Three live mains bars pass through one oval ring core, which filters interference in a motor drive. Design the part that holds the core and insulates it from the bars.

Datum: x = 0 at the middle bar, y = 0 at the core's lower end, z = 0 on an earthed steel plate. The drive hangs with y upward.

1. The core is wound from thin metal ribbon that must not be squeezed. It measures 94 x 38 mm outside and 75 x 19 mm inside, both with round ends, and is 28 mm long. It weighs up to 0.4 kg.
2. The bars are 15 x 3 mm, lie flat at x = -25, 0 and 25, and have their middles at z = 23.5, as has the core. They carry up to 550 V.
3. The plate offers M4 threads at x = ±30, y = 37.
4. Fittings on the bars leave y = -7 to 37 free at bar level. A circuit board lies at z = 55.
5. The air reaches an estimated 70 °C.
6. Yearly need: 4,000.

Ribbon is conductive, so the core needs insulation on the side of the bars, yet nothing may press on it. I mould an oval trough with a tube through its middle, in flame-retardant glass-filled polyamide, because it touches the surroundings of live bars.

The trough is open at its lower end. The core slides in there, and the mould's core draws out the same way. Walls are about 2 mm. The core has 0.4 to 0.8 mm of play all round, which adhesive can fill; that bond must carry the core, since the opening faces down.

The tube's bore is at least 69.6 x 13.6 mm. The three bars together span 65 x 3 mm, which leaves 5.3 mm above and below them and 2.1 mm at their outer corners.

The closed end reaches down to the plate and runs into two feet, 14 mm wide and 2.5 mm thick, with 4.5 mm holes over the threads. The trough itself hangs 1.5 mm clear of the plate.

CAD program (CadQuery, mm):

```python
"""Filter case. A trough for the core, open at its lower end, with two feet.

x and y are the brief's, but z = 0 lies at the middle of the bars, 23.5 above the plate.
"""

import math
import cadquery as cq

MOULD_R = 0.5  # inside radius of the mouldings
DRAFT = 1
CLEAR = {3: 3.4, 4: 4.5, 5: 5.5, 6: 6.6}  # clearance holes
MAINS_X = -84
BAR_T = 3
PLATE_Z, PLATE_T = 163, 2
PLATE_TOP = PLATE_Z + PLATE_T
TERMINAL_FLOOR = 12
LUG_TONGUE = 10
LUG_Z = PLATE_TOP + TERMINAL_FLOOR
BAR_Z = LUG_Z + LUG_TONGUE
RING_Y, RING_L, RING_SPAN, RING_R, RING_BUILD = 215, 28, 56, 9.5, 9.5  # the filter's oval core
RING_Z = BAR_Z + BAR_T / 2
CASE_WALL, CASE_PLAY, CASE_FOOT = 2, 0.6, 2.5
CASE_SCREWS = [(MAINS_X + s * 30, 252) for s in (-1, 1)]


def tan(degrees):
    return math.tan(math.radians(degrees))


def shifted(points, by):
    return [(x + by[0], y + by[1]) for x, y in points]


def oval(plane, y, radius):
    """Oval across y, long in x; plane XZ faces -y, plane ZX faces +y."""
    angle = 90 if plane == "ZX" else 0
    return cq.Workplane(plane, origin=(0, y, 0)).slot2D(RING_SPAN + 2 * radius, 2 * radius, angle)


outer, inner = RING_R + RING_BUILD + CASE_PLAY, RING_R - CASE_PLAY
back, length, sole = RING_L + CASE_WALL, RING_L + 2 * CASE_WALL, PLATE_TOP - RING_Z
feet = shifted(CASE_SCREWS, (-MAINS_X, -RING_Y))

# trough with the core's inner sleeve
case = (
    oval("XZ", back, outer + CASE_WALL + 0.4)
    .extrude(length, taper=0.6 * DRAFT)
    .cut(oval("ZX", -CASE_WALL, outer + 0.2).extrude(length - CASE_WALL, taper=DRAFT / 2))
    .union(oval("XZ", RING_L, inner + 0.2).extrude(length - CASE_WALL, taper=DRAFT / 2))
)
case = case.edges(
    cq.selectors.BoxSelector((-60, RING_L - 0.01, -30), (60, RING_L + 0.01, 30))
).fillet(MOULD_R)

# back plate down to the sole, rounded where it meets the outside of the trough
plate = (
    cq.Workplane("XZ", origin=(0, back, 0))
    .center((feet[0][0] + feet[1][0]) / 2, (sole - RING_R) / 2)
    .rect(feet[1][0] - feet[0][0] + 14, -RING_R - sole)
    .extrude(CASE_WALL, taper=DRAFT)
)
case = case.union(plate)
case = case.edges(
    cq.selectors.BoxSelector((-36, RING_L - 0.01, sole + 1), (36, RING_L + 0.01, sole + 3.5))
).fillet(MOULD_R)

# opening through the sleeve
case = case.cut(oval("ZX", -CASE_WALL, inner - CASE_WALL + 0.2).extrude(length, taper=DRAFT / 2))

# feet with gussets
for x, y in feet:
    foot = (
        cq.Workplane("ZX", origin=(x, back, sole + (CASE_FOOT - 1) / 2))
        .rect(CASE_FOOT + 1, 14)
        .extrude(y + 6 - back, taper=0.6 * DRAFT)
    )
    gusset = (
        cq.Workplane("YZ", origin=(x, 0, 0))
        .polyline([(back, sole + 1), (back + CASE_FOOT, sole + 1), (back, sole + 1 + CASE_FOOT)])
        .close()
        .extrude(6, both=True)
    )
    case = case.union(foot).union(gusset)

# flat sole
case = case.cut(
    cq.Workplane("XY", origin=(0, 0, sole - 10)).box(200, 200, 10, centered=(True, True, False))
)

# screw holes, wider toward the sole
holes = (
    cq.Workplane("XY", origin=(0, 0, sole))
    .pushPoints(feet)
    .circle(CLEAR[4] / 2 + CASE_FOOT * tan(DRAFT))
    .extrude(CASE_FOOT, taper=DRAFT)
)
case = case.cut(holes)

result = case
```
